Cables pass through the middle of a robot's greased roll drive. A tube has to keep grease and spinning parts away from them. Datum: rear face of the forearm, z forward.

- The forearm, in aluminium, offers a 56 mm seat from z = 3.5 to 15.5. The tube turns with it by ±150°, at up to 430° a second.
- A gear and a hollow reducer surround the tube from z = -70 to 3. Their bore is 56 mm, and they turn up to 50 times as fast.
- A fixed lip seal for a 54 mm shaft sits at z = -80.5 to -75.5. It is pushed over the tube's end from behind, its lip unseen.
- Inside, a 32 mm pipe with 6 mm cables round it needs room to wind.
- A plastic bush for a 50 mm bore is pressed 8 mm into the tube's rear end. Its round lip spares the cables, and its hole is 47 mm.
- No load but the seal's friction.
- Forty are needed yearly.

The seal's lip runs on this tube for the life of the arm and the grease room is never dry-clean, so I choose stainless steel 304, which needs no coating that could wear. It is softer than the 45 HRC that seal makers ask for, so the lip may in time wear a groove. At 0.2 m/s at most, in grease, that is slow, but whoever changes the seal should feel for it. The tube is turned from tube stock, and the lip's track, z = -82 to -74, is then ground without feed to Ra 0.2 to 0.8: a turned spiral would carry grease past the lip.

The outside is 54 mm, as the seal asks, which leaves 1 mm all round to the spinning bore. The bore is 50 mm, as the bush asks. The pipe and its cables take 44, so they can wind without being squeezed, even in the bush's 47 mm hole. That makes a 2 mm wall.

At the front the outside grows to 56.08 mm over 12 mm. Pressed into the 56 mm seat, it needs no screws and lets no grease past.

The rear end reaches z = -88, 7.5 mm beyond the seal. Since the fitter can't see the lip, the end tapers at 20° to 51.4 mm and opens the lip gently. For this shaft the taper should start at 50 mm, 1.4 mm less, but the bore leaves no metal for that, and a lip pushed on unseen could catch on the end. So the seal goes on over a plastic mounting sleeve with a 0.5 mm wall. It covers the bush's lip and the tube's taper, and widens from 50 mm to just over 55. Its 49 mm rear hole lets the pipe and cables through. It ends at z = -82, where the lip's track begins, so the lip runs off it onto the tube, and the sleeve is then drawn off to the rear. Whoever changes the seal needs the sleeve too.

The model, in build123d:

```python
"""Guide tube."""

import math
from collections import namedtuple
from functools import cache
from build123d import *

TIGHT = 0.04
Turned = namedtuple("Turned", "outside inside edge cone", defaults=((), 0.3, None))  # steps (d, from z, to z), the chamfer on their edges, and a lip seal's lead-in (z and d of its start, angle)


def spun(points):
    """The solid of revolution about z with the half section points (r, z)."""
    with BuildPart() as solid:
        with BuildSketch(Plane.XZ):
            Polygon(*[p for p, q in zip(points, [*points[1:], points[0]]) if math.dist(p, q) > 1e-6], align=None)
        revolve(axis=Axis.Z)
    return solid.part


def stepped(steps, edge, way, cone=None):
    """The contour (r, z) of turned steps, with a chamfer on each standing edge; way is 1 outside and -1 inside."""
    points = []
    for k, (d, z0, z1) in enumerate(steps):
        first = k == 0 or way * (d - steps[k - 1][0]) > 2 * edge
        last = k == len(steps) - 1 or way * (d - steps[k + 1][0]) > 2 * edge
        for z, inward, standing in ((z0, 1, first), (z1, -1, last)):
            drop, angle = ((d - cone[1]) / 2, cone[2]) if cone and z == cone[0] else (edge, 45)
            points += [(d / 2 - way * drop, z), (d / 2, z + inward * drop / math.tan(math.radians(angle)))][::inward] if standing and edge else [(d / 2, z)]
    return points


def turned(shape):
    inside = stepped(shape.inside, shape.edge, -1) or [(0, shape.outside[0][1]), (0, shape.outside[-1][2])]
    return spun(stepped(shape.outside, shape.edge, 1, shape.cone) + inside[::-1])


CABLE_BORE = 50  # along the roll axis
# The bore keeps the lead-in from starting at the usual 50, so the seal goes on over a mounting sleeve
GUIDE_TUBE = Turned([(54, -88, 3.5), (56 + 2 * TIGHT, 3.5, 15.5)], [(CABLE_BORE, -88, 15.5)], cone=(-88, CABLE_BORE + 1.4, 20))


@cache
def make_guide_tube():
    return turned(GUIDE_TUBE)


result = make_guide_tube()
```
